The outer segment of a robot's finger has to yield a little when it meets an uneven object. It swings on the inner segment by a 3 mm pin, 14 mm long. The pin's axis is the datum.

- Inner segment: a tongue 6 mm wide and 9 mm thick. Its end faces stop the swing 4.5 mm beyond the pin, and allow 10°. Its shoulders lie about 5 mm behind the pin.
- Return spring: 4 mm in diameter, lying from 3 to 15 mm beyond the pin and 3 mm from it toward the finger's back.
- Gripping face: flat, 3 mm from the pin on the other side. A rubber pad is glued to it.
- Reach: 48 mm beyond the pin.
- An opposing finger passes alongside, its near side 7.7 mm from this one's middle.
- Load: 25 N on the pad, 24 mm from the pin.
- Three a year.

The knuckle needs a fork for the tongue, stop faces and a seat for the spring, all in one small block. Milling from 6061-T6 bar gives them without tooling.

The tip is 14 mm wide, which leaves 0.7 mm beside the passing finger, and 9 mm thick like the tongue. A 6.2 mm slot forms the fork, with cheeks of 3.9 mm. Its floor, 4.5 mm beyond the pin, is the stop face. The fork ends 3.5 mm behind the pin and clears the shoulders. The pin's hole is reamed to 2.98 mm, so the pin is held here and turns in the tongue.

A 4.2 mm pocket, 10.5 mm deep, enters from the slot's floor and holds the spring straight. It leaves 0.9 mm of metal at the finger's back.

The far end is a full 7 mm radius. A flute 3 mm deep lightens the back from 20 mm onward, clear of the pocket. The load's moment is 25 N × 24 mm = 0.6 N m, small for this section.

The part in CadQuery (millimetres):

```python
"""Finger tip. The second segment, with a clevis for the root's tongue; its back, with a flute, is +z.
The origin is in the middle of the thickness; the pin's axis runs along y at x = 0, z = -1.5."""

import cadquery as cq

LEAD_IN = 0.4
DOWEL_TIGHT = 2.98
TIP_L = 48
FINGER_T = 9
TIP_W = 14
TONGUE_L = 4.5
TONGUE_W = 6
TONGUE_PLAY = 0.2
CLEVIS_BACK = 3.5
KNUCKLE_OFFSET = 1.5
SPRING_L = 12
SPRING_FROM = 3
SPRING_POCKET = 4.2
FLUTE_X, FLUTE_L, FLUTE_W, FLUTE_DEPTH = 32, 24, 5, 3


def blind(plane, d, depth):
    """A hole that ends in the drill's point."""
    return (
        cq.Workplane(plane)
        .polyline([(0, 0), (0, d / 2), (depth, d / 2), (depth + 0.3 * d, 0)])
        .close()
        .revolve(360, (0, 0, 0), (1, 0, 0))
    )


TIP_POCKET = cq.Plane(origin=(TONGUE_L, 0, KNUCKLE_OFFSET), xDir=(1, 0, 0), normal=(0, 0, 1))
TIP_POCKET_L = SPRING_FROM + SPRING_L - TONGUE_L

tip = (
    cq.Workplane("XY")
    .moveTo(-CLEVIS_BACK, -TIP_W / 2)
    .lineTo(TIP_L - TIP_W / 2, -TIP_W / 2)
    .threePointArc((TIP_L, 0), (TIP_L - TIP_W / 2, TIP_W / 2))
    .lineTo(-CLEVIS_BACK, TIP_W / 2)
    .close()
    .extrude(FINGER_T / 2, both=True)
    .cut(cq.Workplane("XY").box(2 * TONGUE_L, TONGUE_W + TONGUE_PLAY, FINGER_T))
)

# the clevis's inner edges at its mouth
tip = tip.edges(
    cq.selectors.BoxSelector(
        (-CLEVIS_BACK - 0.5, -TONGUE_W / 2 - 1, -1),
        (-CLEVIS_BACK + 0.5, TONGUE_W / 2 + 1, 1),
    )
).chamfer(LEAD_IN)

flute = (
    cq.Workplane("XY", origin=(FLUTE_X, 0, FINGER_T / 2))
    .slot2D(FLUTE_L, FLUTE_W)
    .extrude(-FLUTE_DEPTH)
)
pin = (
    cq.Workplane("XZ", origin=(0, 0, -KNUCKLE_OFFSET))
    .circle(DOWEL_TIGHT / 2)
    .extrude(TIP_W / 2, both=True)
)

result = tip.cut(flute).cut(pin).cut(blind(TIP_POCKET, SPRING_POCKET, TIP_POCKET_L))
```
